- Purpose: the seat on which a 25 mm aluminium machine bed is screwed down. Six seats carry the bed and must lie in one plane after the frame has been welded.
- Datum: the axis of the post underneath, a steel tube 40 x 40 outside.
- The bed's M8 screw comes down 30 mm from that axis, toward the machine's middle. It reaches 14 mm below the bed's underside.
- The bed covers the seat completely.
- Load: up to 400 N down, plus the screw's clamping force.
- Indoors; the frame is painted, but the seat's contact face has to stay bare.
- Quantity: 360 a year.

Welding pulls a frame out of shape, so six separate seats can't come out level by themselves. I weld on flat bar in S235, stress relieve the whole frame, and only then face and tap all six together.

The finished pad is 12 mm thick. That gives the M8 screw 12 mm of thread, one and a half diameters, out of the 14 mm it offers.

In plan it is 70 x 50. It runs 45 mm inward from the post's axis, which leaves 15 mm beyond the centre of the thread, and 25 mm outward. On the outer end and both sides it overhangs the 40 mm tube by 5 mm, a ledge for the fillet weld. The thread lies 6 mm clear of the tube's wall, so the tap runs out into the open.

The model, in build123d:

```python
"""Bed pad."""

from collections import namedtuple
from build123d import *

RIGHT = (1, 0, 0)
BACK = (0, 1, 0)
UP = (0, 0, 1)
DOWN = (0, 0, -1)
FOOT_X = 210
BED_Z = 235
BED_T = 25
BED_POST_Y, BED_BOLT_X, PAD_X, PAD_W, PAD_T = (-240, 0, 240), 180, (-45, 25), 50, 12
GAS_PORT_D = 9.73
PORT_D = 6.35
PITCH = {2.5: 0.45, 3: 0.5, 4: 0.7, 5: 0.8, 6: 1, 8: 1.25}
TAP_DRILL = {2.5: 2.05, 3: 2.5, 4: 3.3, 5: 4.2, 6: 5, 8: 6.8, PORT_D: 5.5, GAS_PORT_D: 8.8}
CAP = "Cap screw"
Bolts = namedtuple("Bolts", "kind m length way grip seats")


def grid(xs, ys, zs):
    xs, ys, zs = (v if isinstance(v, (list, tuple)) else [v] for v in (xs, ys, zs))
    return [(x, y, z) for x in xs for y in ys for z in zs]


def pair(middle, offset):
    return [middle - offset, middle + offset]


BED_BOLTS = Bolts(CAP, 8, 30, DOWN, 16, grid(pair(0, BED_BOLT_X), BED_POST_Y, BED_Z - BED_T + 16))
CUT = Mode.SUBTRACT
STANDING = (Align.CENTER, Align.CENTER, Align.MIN)


def facing(point, way=UP, x_dir=None):
    """The place at point whose z runs along way."""
    return Plane(origin=point, z_dir=way, x_dir=x_dir or (BACK if abs(way[0]) > 0.001 and abs(way[1]) < 0.001 else RIGHT if abs(way[0]) < 0.001 else UP)).location


def span(size):
    return size if isinstance(size, (tuple, list)) else (-size / 2, size / 2)


def block(x, y, z, mode=Mode.ADD):
    """A box; each size is a pair of limits, or a length about the origin."""
    limits = [sorted(span(v)) for v in (x, y, z)]
    with Locations(tuple(a for a, _ in limits)):
        Box(*(b - a for a, b in limits), align=Align.MIN, mode=mode)


def rounds(points, way, d, length, mode=Mode.ADD):
    with Locations(*[facing(p, way) for p in points]):
        Cylinder(d / 2, length, align=STANDING, mode=mode)


def drill(points, way, d, depth):
    rounds(points, way, d, depth, CUT)


def tap(points, way, m, depth):
    """Tapped holes, with the core drilled two pitches deeper."""
    drill(points, way, m, depth)
    drill(points, way, TAP_DRILL[m], depth + 2 * PITCH[m])


with BuildPart() as pad:
    block(PAD_X, PAD_W, (-PAD_T, 0))
    tap([(BED_BOLT_X - FOOT_X, 0, 0)], DOWN, BED_BOLTS.m, PAD_T)

result = pad.part
```
